Design the carrier that takes ten blood tubes through the analyzer. Measure from its leading end, centre line and underside.

- Tubes: 13 or 16 mm, round-footed, 20 mm apart, the first 13 mm from the leading end. Feet sit 9 mm up. The 13 mm tubes get a sleeve in the top of their seat.
- Barcodes are read from behind, from 10 mm above each foot.
- Guides: two walls 24.6 mm apart. A tongue on each stands 2 mm inward, from 4 to 7 mm up. The user pushes the carrier in from one end, and nearly half hangs free at loading.
- Drive: a steel finger 8 mm long and 5 mm wide reaches 5.5 mm up. At loading it waits 24 mm inside the guides' end. It must take hold centred 80 mm from the leading end, pull and push, and let go to a hand.
- A sensor looks at the rear wall 16.5 mm up.

A stopper is pierced with up to 79 N downward. Blood may spill. One per analyzer, 1,000 a year.

Pockets open upward, grooves sideways, windows backward and the finger's way downward. A mould would need slides on several sides, so I mill the rack from ABS, 206 × 24 × 60 mm.

The pockets are 17 mm wide, for a bare 16 mm tube or a sleeve. Their 118° coned floors centre the round feet. Windows 9 mm wide show the labels and start 19 mm up, so the sensor at 16.5 mm still sees solid wall.

Side grooves hang the rack on the tongues and stop it tipping while it overhangs. Toward the nose they flare from 3.4 to about 11 mm high, and the nose narrows to 16 mm, so the guides pick up a poorly aimed nose.

Underneath, a way 6.4 mm wide and 6 mm deep runs in from the nose. A block magnet glued in near its end meets the finger: it pulls the rack in, and the finger pushes it out. The magnet is 5 mm long and its face must lie 84 mm from the nose. The way runs on to 93 mm, so a gauge has to set the magnet while the glue cures. The thinnest floor over the way is 1.7 mm, at the cones' points.

At the nose the way's roof slopes, from 9 mm up at the mouth to 6 mm up 10 mm further in. The nose meets the finger 24 mm inside the guides, before the 30 mm flare has fully lifted it, and the finger clears a flat roof, 6 mm up, by only 0.5 mm. A level rack that comes in 3 mm low is still 1.9 mm low there and would run into it by 1.4 mm; if its nose is tipped down and still 3 mm low, by 2.5 mm. The sloped mouth clears the finger by 1.6 mm and 0.5 mm. From there the flare keeps a level rack clear, and a tipped nose slides up on the finger. The slope ends 3 mm short of the first cone's point, so the floor there stays 1.7 mm thick.

The part in build123d (millimetres):

```python
"""Rack."""

import math
from build123d import *

X, Y, Z = Vector(1, 0, 0), Vector(0, 1, 0), Vector(0, 0, 1)
CUT = Mode.SUBTRACT
TUBES = 10
TUBE_PITCH = 20
RACK_L = 206
RACK_W = 24
RACK_H = 60
POCKET_D = 17
POCKET_CONE, POCKET_APEX = 118, 7.7  # the coned floor centres a tube's round foot
WINDOW_W = 9
WINDOW_FOOT = 19
DOG_IN_RACK = 80
RACK_Z = 3
TONGUE_Z = (7, 10)
TONGUE_DEEP = 2
TUBES_X = [(RACK_L - (TUBES - 1) * TUBE_PITCH) / 2 + k * TUBE_PITCH for k in range(TUBES)]


def peg(start, way, d, length):
    return Solid.make_cylinder(d / 2, length, Plane(Vector(start), z_dir=way))


def bore(starts, way, d, depth, lead=0):
    """Holes, with a lead-in chamfer at the mouth."""
    add([peg(start, way, d, depth) for start in starts], mode=CUT)
    if lead:
        add([Solid.make_cone(d / 2 + lead, d / 2, lead, Plane(Vector(start), z_dir=way)) for start in starts], mode=CUT)


def outline(corners):
    """A face through corners (x, y) or (x, y, radius)."""
    points, ends = [Vector(*c[:2]) for c in corners], []
    for k, corner in enumerate(corners):
        here, radius = points[k], corner[2] if len(corner) > 2 else 0
        back, ahead = (points[k - 1] - here).normalized(), (points[(k + 1) % len(points)] - here).normalized()
        half = math.acos(max(-1, min(1, back.dot(ahead)))) / 2
        reach = radius / math.tan(half)
        middle = here + (back + ahead).normalized() * (radius / math.sin(half) - radius) if radius else None
        ends.append((here + back * reach, middle, here + ahead * reach))
    edges = []
    for (start, middle, end), following in zip(ends, ends[1:] + ends[:1]):
        if middle is not None:
            edges.append(Edge.make_three_point_arc(start, middle, end))
        if (following[0] - end).length > 1e-6:
            edges.append(Edge.make_line(end, following[0]))
    return Face(Wire(edges))


def rectangle(x0, x1, y0, y1, radius=0):
    return outline([(x0, y0, radius), (x1, y0, radius), (x1, y1, radius), (x0, y1, radius)])


def slot(x, y, length, width, upright=False):
    half = (width / 2, length / 2) if upright else (length / 2, width / 2)
    return rectangle(x - half[0], x + half[0], y - half[1], y + half[1], width / 2)


PLANES = {"x": (Plane.YZ, X), "y": (Plane.XZ, Y), "z": (Plane.XY, Z)}


def prism(face, axis, start, end, draft=0):
    """A sketch in (y, z), (x, z) or (x, y), extruded along the third axis; with draft it narrows toward the end."""
    plane, way = PLANES[axis]
    body = Solid.extrude(face.moved(Pos(way * start) * plane.location), way * (end - start))
    if not draft:
        return body
    walls = [f for f in body.faces() if abs(f.normal_at().dot(way)) < 0.5]
    return body.draft(walls, Plane(way * start, z_dir=way * (end - start)), draft)


def pad(faces, axis, start, end, mode=Mode.ADD):
    add([prism(face, axis, start, end) for face in (faces if isinstance(faces, list) else [faces])], mode=mode)


SIDES = {"Left": -1, "Right": 1}
RACK_WINDOWS = [rectangle(x - WINDOW_W / 2, x + WINDOW_W / 2, WINDOW_FOOT, RACK_H + 5, 3.2) for x in TUBES_X]  # for the barcodes
POCKET_POINT = POCKET_D / 2 / math.tan(math.radians(POCKET_CONE / 2))
RACK_WINDOW_Y, DOG_WAY, DOG_WAY_DEEP = 6, slot(DOG_IN_RACK / 2, 0, DOG_IN_RACK + 26, 6.4), 6  # the finger's way runs on 4 mm behind the magnet
DOG_MOUTH = outline([(-10, 0), (10, 0), (10, DOG_WAY_DEEP), (-10, DOG_WAY_DEEP + 6)])  # the way's roof slopes up to 9 at the nose, which may meet the finger 3 low
GROOVE_Z = (TONGUE_Z[0] - RACK_Z - 0.4, TONGUE_Z[1] - RACK_Z)
RACK_GROOVE = outline([(-3, GROOVE_Z[0] - 3.4), (30, GROOVE_Z[0]), (RACK_L + 3, GROOVE_Z[0]), (RACK_L + 3, GROOVE_Z[1]), (30, GROOVE_Z[1]), (-3, GROOVE_Z[1] + 5.5)])  # its flare picks up a nose that comes in 3 low or 2 high

with BuildPart() as rack:
    pad(outline([(0, -8), (5, -RACK_W / 2), (RACK_L, -RACK_W / 2, 3), (RACK_L, RACK_W / 2, 3), (5, RACK_W / 2), (0, 8)]), "z", 0, RACK_H)
    bore([(x, 0, RACK_H) for x in TUBES_X], -Z, POCKET_D, RACK_H - POCKET_APEX - POCKET_POINT)
    add([Solid.make_cone(0, POCKET_D / 2, POCKET_POINT, Plane((x, 0, POCKET_APEX))) for x in TUBES_X], mode=CUT)
    pad(RACK_WINDOWS, "y", RACK_WINDOW_Y, RACK_W / 2, CUT)
    pad(DOG_WAY, "z", 0, DOG_WAY_DEEP, CUT)
    pad(DOG_MOUTH, "y", -3.2, 3.2, CUT)
    for s in SIDES.values():
        pad(RACK_GROOVE, "y", s * (RACK_W / 2 - TONGUE_DEEP), s * RACK_W / 2, CUT)

result = rack.part
```
